The underside of a light show drone: this cover encloses battery and lamp, and the audience sees the lamp through it as one soft spot. Datum: the drone's centre on the floor, x rearward.

It closes against the frame's flat underside at 79.5 mm. Tapped M3 holes wait at (±32.5, ±38.3); other screw heads, 5.7 mm wide, hang down at (±39.5, ±39.5). Its rim matches the upper cover, with corners at (−82, 22.5), (−42, 50.5), (−21, 39.5), (21, 39.5), (41, 53), (62, 29) and their mirror images.

The lamp, 62 mm square, faces down at 39 mm; its plug hangs to 35. The tray reaches x = −76.6 at height 46. The pack, 41 mm wide, enters from the rear above a latch tongue that dips to 40 mm. Keep 15 mm off the ground. Dew collects; the lamp sheds 10 W. Landings add 5 N. 2,000 a year.

The cover has to diffuse light and take knocks, so it is milky polycarbonate, moulded with 1.6 mm walls.

Under the lamp the floor drops into a lens whose underside is 21 mm off the ground. Its inner face is about 16.5 mm below the lamp's face, which gives the colours room to mix. Elsewhere the floor stays at 33 mm, and the nose slopes up at 33°.

The rear opening is 45 mm wide at its foot, reaches down to 37.5 mm to clear the tongue, and runs out through the rim. With at least 3° of draft on the walls and every hole along the pull, a two-plate mould needs no slides.

A flange round the top follows the rim. Four 4.5 mm holes take brass limiters for the cover's own screws, and four of 6.5 mm clear the other heads. Five slots let air to the lamp, and a 5 mm hole in the lens drains the dew. A 2 mm hole would not: surface tension can hold about 15 mm of water over so small a hole, enough to fill the lens. Over 5 mm, water stands at most 6 mm above the lens's underside, 8 mm short of the lamp's plug.

The model, in build123d:

```python
"""Lower shell."""

import functools
import math
from build123d import *

ROTORS = {  # name: side in x, side in y, hand (1 is anticlockwise from above), angle of the blades
    "front right": (-1, 1, 1, 3), "rear left": (1, -1, 1, -6),
    "rear right": (1, 1, -1, 7), "front left": (-1, -1, -1, 26)}
QUARTERS = [(i, j) for i, j, _, _ in ROTORS.values()]
DECK_T = 1.5
ARM_Z = 81  # underside of the arms
LOWER_Z = ARM_Z - DECK_T
ROOF_XY = 39.5
SHELL_SCREW_AT = (32.5, 38.3)  # the lower shell has screws of its own, tapped into the arms
WALL = 1.6
RIM_OUTLINE = ((-82, 22.5), (-42, 50.5), (-21, 39.5), (21, 39.5), (41, 53), (62, 29))
RIM_CORNER = 6
NOTCH_DRAFT = 3
TUB_OUTLINE = ((-81, 22), (-58, 38.5), (-53, 38.5), (-48, 35), (-29, 35), (-23, 38.5), (23, 38.5), (29, 35), (37, 35), (61, 29.5))
TUB_Z, TUB_DRAFT, TUB_CORNER, TUB_EDGE = 33, 3, 4, 2.5
CHIN_X, CHIN_ANGLE, CHIN_BLEND = -61, 33, 6
LENS_OUTLINE = ((-35, 24), (-28, 32), (37, 32), (44, 24))
LENS_TOP, LENS_Z, LENS_DRAFT, LENS_CORNER = 37, 21, 10, 6
BAY_W, BAY_Z = 45, 37.5
GATE_RELIEF_W, GATE_RELIEF = 32, 0.5  # in the lower shell's nose, under the upper shell's gate scars
VENTS, VENT_L, VENT_W, VENT_X = (-16, -8, 0, 8, 16), 11, 3, -45  # air for the lamp
DRAIN_D, DRAIN_X = 5, 34  # in the lens, the lowest place; surface tension would hold the dew over a 2 mm hole
LIMITER_D = 4.6
LIMITER_GRIP = 0.1
HEAD_ROOM = 6.5  # the arm screws' heads stand free in the lower shell's flange


def tan(degrees):
    return math.tan(math.radians(degrees))


def both_sides(half):
    """A closed outline, anticlockwise, from its corners on the +y side, front to rear."""
    return [(x, -y) for x, y in half] + list(half[::-1])


def rounded(corners, radius=0):
    """A face through corners (x, y) or (x, y, radius)."""
    with BuildSketch(mode=Mode.PRIVATE) as sketch:
        Polygon(*[c[:2] for c in corners], align=None)
        for c in corners:
            if r := c[2] if len(c) > 2 else radius:
                fillet(sketch.vertices().sort_by_distance((c[0], c[1], 0))[0], r)
    return sketch.sketch


ROOF = [(i * ROOF_XY, j * ROOF_XY) for i, j in QUARTERS]
SHELL_SCREWS = [(i * SHELL_SCREW_AT[0], j * SHELL_SCREW_AT[1]) for i, j in QUARTERS]


def moved_in(corners, by):
    """The corners of an anticlockwise outline whose sides are all moved inward."""
    points, out = [Vector(*c) for c in corners], []
    for a, b, c in zip(points[-1:] + points[:-1], points, points[1:] + points[:1]):
        m, n = (Vector(-e.Y, e.X).normalized() for e in (b - a, c - b))
        out.append(b + (m + n) * (by / (1 + m.dot(n))))
    return out


def drafted(half, corner, z0, z1, draft, inset=0):
    """A solid from an outline at z0, narrowing toward z1, with round upright corners."""
    plan = both_sides(half)
    wide, narrow = ([p + (0, 0, z) for p in moved_in(plan, inset + abs(z - z0) * tan(draft))] for z in (z0, z1))
    sides = [[wide[k - 1], wide[k], narrow[k], narrow[k - 1]] for k in range(len(plan))]
    with BuildPart(mode=Mode.PRIVATE) as solid:
        add(Solid(Shell([Face(Wire.make_polygon(side)) for side in (wide, narrow, *sides)])).fix())
        for a, b, c, top in zip(wide[-1:] + wide[:-1], wide, wide[1:] + wide[:1], narrow):
            bulges = math.copysign(1, (b - a).cross(c - b).Z)
            fillet(solid.edges().sort_by_distance((b + top) / 2)[0], corner - inset * bulges)
    return solid.part


def end_edges(part, side):
    """The edges round the faces that look up (1) or down (-1)."""
    edges = [e for f in part.faces() if f.normal_at().Z * side > 0.5 for e in f.edges()]
    return [e for e in edges if sum(e.is_same(other) for other in edges) == 1]


def notch(plane, width, base, end, corner, reach):
    """A drafted cut through a wall, open toward the rim at the height base."""
    way = math.copysign(1, end - base)
    flare = (abs(end - base) + 1) * tan(NOTCH_DRAFT)
    corners = [(-width / 2 - flare, base - way, 0), (width / 2 + flare, base - way, 0), (width / 2, end, corner), (-width / 2, end, corner)]
    with BuildPart(mode=Mode.PRIVATE) as cut:
        with BuildSketch(plane):
            add(rounded(corners[::int(way)]))
        extrude(amount=reach, both=True)
    return cut.part


@functools.cache
def tub(inset=0):
    """The lower shell's outer body with its lamp lens, or with an inset the room inside it."""
    with BuildPart(mode=Mode.PRIVATE) as lens:
        add(drafted(LENS_OUTLINE, LENS_CORNER, LENS_TOP, LENS_Z + inset, LENS_DRAFT, inset))
        fillet(end_edges(lens.part, -1), TUB_EDGE - inset)
    with BuildPart(mode=Mode.PRIVATE) as body:
        add(drafted(TUB_OUTLINE, TUB_CORNER, LOWER_Z, TUB_Z + inset, TUB_DRAFT, inset))
        split(bisect_by=Plane((CHIN_X, 0, TUB_Z), z_dir=(tan(CHIN_ANGLE), 0, 1)).offset(inset))
        fillet(body.edges().sort_by_distance((CHIN_X, 0, TUB_Z + inset))[0], CHIN_BLEND - inset)
        fillet(end_edges(body.part, -1), TUB_EDGE - inset)
        add(lens.part)
        if not inset:
            add(drafted(RIM_OUTLINE, RIM_CORNER, LOWER_Z, LOWER_Z - WALL, TUB_DRAFT))
    return body.part


@functools.cache
def tub_openings():
    with BuildPart(mode=Mode.PRIVATE) as vents:
        with BuildSketch(Plane.XY.offset(TUB_Z + WALL + 1)):
            with Locations(*[(VENT_X, y) for y in VENTS]):
                SlotOverall(VENT_L, VENT_W)
        extrude(amount=-WALL - 2, taper=NOTCH_DRAFT)
    return [notch(Plane.YZ.offset(TUB_OUTLINE[-1][0]), BAY_W, LOWER_Z, BAY_Z, 3, 7), *vents.solids(),
            notch(Plane.YZ.offset(RIM_OUTLINE[0][0]), GATE_RELIEF_W, LOWER_Z, LOWER_Z - GATE_RELIEF, GATE_RELIEF / 2, 5),
            Pos(DRAIN_X, 0, LENS_Z) * Cylinder(DRAIN_D / 2, 2 * WALL + 1),
            *(Pos(x, y, LOWER_Z) * Cylinder(d / 2, 2 * WALL + 1) for d, places in ((LIMITER_D - LIMITER_GRIP, SHELL_SCREWS), (HEAD_ROOM, ROOF)) for x, y in places)]


openings = tub_openings()
with BuildPart() as shell:
    add(tub())
    add(tub(WALL), mode=Mode.SUBTRACT)
    add(openings, mode=Mode.SUBTRACT)

result = shell.part
```
